A steering shaft joins a robot's fork to its steering arm; 600 a year are needed. Heights are from the floor of the fork's bore, on which it stands. That bore is 5 mm wide and 11 mm deep, with a 2 mm cross hole for a spring pin 3 mm up. Two ball bearings of 5 mm bore sit at 11.5 to 15.5 and 22.1 to 26.1 mm. A coupling of 5 mm bore follows from 26.6 to 38.6 mm, with one M3 set screw at 31.6 mm, parallel to the spring pin, and a flat bar lies across its top. Steering torque is up to 0.21 N·m. In a crash, 90 N acts square to the shaft at the wheel's axle, 58 mm below its foot.

The crash sets the material. At the lower bearing's middle the lever is 58 + 13.5 = 71.5 mm, so the moment is 90 × 71.5 = 6,440 N·mm. In a 5 mm shaft that is about 530 MPa, more than soft stainless bar holds. The bearings allow no larger diameter, so I use hardened and ground shafting, which also comes at the finished 4.99 mm.

What remains is to cut it to length and add two features. It is 38 mm long and ends 0.6 mm below the coupling's top, so the bar can lie flat. A 2 mm cross hole 3 mm from the foot takes the fork's pin. At the top, a flat 0.5 mm deep and 10 mm long gives the set screw a face to press on, so that torque doesn't rest on friction alone. Both ends have 0.3 mm chamfers to enter the bearings.

CAD program (CadQuery, mm):

```python
"""Stem."""

import cadquery as cq

SHAFT_D = 4.99  # 5 g6
FLAT_DEPTH = 0.5
PIN_D = 2
LEAD_IN = 0.3
STEM_L = 38
STEM_PIN_Z = 3
STEM_FLAT_L = 10


def plain_shaft(length):
    return cq.Workplane("XY").circle(SHAFT_D / 2).extrude(length).faces("<Z or >Z").edges().chamfer(LEAD_IN)


flat = (
    cq.Workplane("XY")
    .box(SHAFT_D, SHAFT_D, STEM_FLAT_L, centered=(False, True, False))
    .translate((SHAFT_D / 2 - FLAT_DEPTH, 0, STEM_L - STEM_FLAT_L))
)
pin_hole = cq.Workplane("YZ").center(0, STEM_PIN_Z).circle(PIN_D / 2).extrude(SHAFT_D, both=True)

result = plain_shaft(STEM_L).cut(flat).cut(pin_hole)
```
